An overhead switch is worked from the floor with a hookstick, and this lever takes its pull to the switch's hub. The hub's flat face has an M6 thread on its axis and two M5 socket heads, 8.5 mm in diameter and 5 high, 21 mm apart across it. The hub needs up to 8.7 Nm to turn; the pull should stay under 100 N, friction included, and the lever must survive 150 N. The box's wall lies 4.5 mm below the lever's seat, and the hook needs about 25 mm behind the lever. The fitter also wants to take the lever off with one screw and use it as a wrench on 19.05 mm hexagon bolts. Volume is 1,000 a year, indoors.

At 132 mm from the axis, 8.7 Nm takes 66 N, which leaves a third of the limit for friction. The hook goes into a 22 mm eye there.

The lever is one strip of S355, 37 x 3 mm, so it needs no casting tool. 

Its middle is folded down into a foot on the hub, and both arms stand 24 mm higher, 28.5 mm off the wall, which gives the hook its room. The fold on the eye's side is the weak spot: 150 N x 109 mm twists it, and 3 x 16,350 / (37 x 3²) = 147 MPa in shear stands against a yield of about 205. That leaves 28%, which a load test must confirm. The fold has no hole: beside one of 8.5 mm the shear would be 190 MPa, near yield.

One M6 screw holds the foot. The torque does not rest on it: 9 mm holes drop over the socket heads, which take 19.8 / 0.021 = 943 N each, or 37 MPa on the 3 mm edge. Knurled M5 heads may measure 8.72 mm, and plating narrows the holes, so with 8.7 mm holes the lever could jam on them. 

The short arm has a 19.4 mm hexagon at 55 mm, the wrench. It is good for only about 27 Nm: 147 N at the eye twists the fold beside the hexagon over 155 mm, and 3 x 22,785 / (37 x 3²) = 205 MPa is yield in shear. A half-inch bolt, which has this head, usually takes about twice that torque, so the lever may run it up, but a torque wrench must tighten it. After laser cutting and four bends, the holes beside the bends are drilled, and the lever is zinc plated.

The part in OpenSCAD (millimetres):

```openscad
/* Handle. */

$fn = 96;

LEVER = 3;
M6_HOLE = 6.6;
HANDLE_W = 37;
HANDLE_WEB = 23;
HANDLE_RISE = 24;
HANDLE_EYE = 132;
EYE_D = 22;
WRENCH_AT = 55;
WRENCH = 19.4;     // fits a 3/4 inch hexagon
HEAD_HOLE = 9;     // clears a knurled M5 head, up to 8.72
HUB_SCREWS = 10.5;

low = LEVER / 2;
high = LEVER / 2 + HANDLE_RISE;
end = HANDLE_W / 2 + 0.5;
bend = 1.5 * LEVER;  // radius of the middle line; the inside radius is one thickness
eps = 0.01;

function arc(centre, r, from, to, steps = $fn / 4) =
    [for (i = [0 : steps])
        let (a = from + (to - from) * i / steps)
        centre + r * [cos(a), sin(a)]];

// One side of the strip, from the eye to the wrench, d above its middle line.
function side(d) = concat(
    [[-HANDLE_EYE - end - eps, high + d]],
    arc([-HANDLE_WEB - bend, high - bend], bend + d, 90, 0),
    arc([-HANDLE_WEB + bend, low + bend], bend - d, 180, 270),
    arc([HANDLE_WEB - bend, low + bend], bend - d, 270, 360),
    arc([HANDLE_WEB + bend, high - bend], bend + d, 180, 90),
    [[WRENCH_AT + end + eps, high + d]]
);

module profile() {
    lower = side(-LEVER / 2);
    polygon(concat(
        side(LEVER / 2),
        [for (i = [len(lower) - 1 : -1 : 0]) lower[i]]
    ));
}

module outline() {
    r = HANDLE_W / 2 - 0.5;
    offset(r = r) offset(delta = -r)
        translate([-HANDLE_EYE - end, -HANDLE_W / 2])
            square([HANDLE_EYE + WRENCH_AT + 2 * end, HANDLE_W]);
}

// Pierces the piece, within reach of the plane.
module hole(d, reach = 4) {
    cylinder(d = d, h = 2 * reach, center = true);
}

module hub_holes(d, step = 90, start = 0) {
    for (a = [0 : step : 359])
        rotate([0, 0, start + a])
            translate([HUB_SCREWS, 0, 0])
                hole(d);
}

difference() {
    intersection() {
        rotate([90, 0, 0])
            linear_extrude(HANDLE_W + 2 * eps, center = true)
                profile();
        translate([0, 0, -1])
            linear_extrude(HANDLE_RISE + LEVER + 2)
                outline();
    }

    translate([0, 0, HANDLE_RISE - eps])
        linear_extrude(LEVER + 2 * eps) {
            translate([WRENCH_AT, 0])
                rotate(30)
                    circle(d = WRENCH / cos(30), $fn = 6);
            translate([-HANDLE_EYE, 0])
                circle(d = EYE_D);
        }

    hole(M6_HOLE);
    hub_holes(HEAD_HOLE);  // two of them sit over the socket heads, which carry the torque
}
```
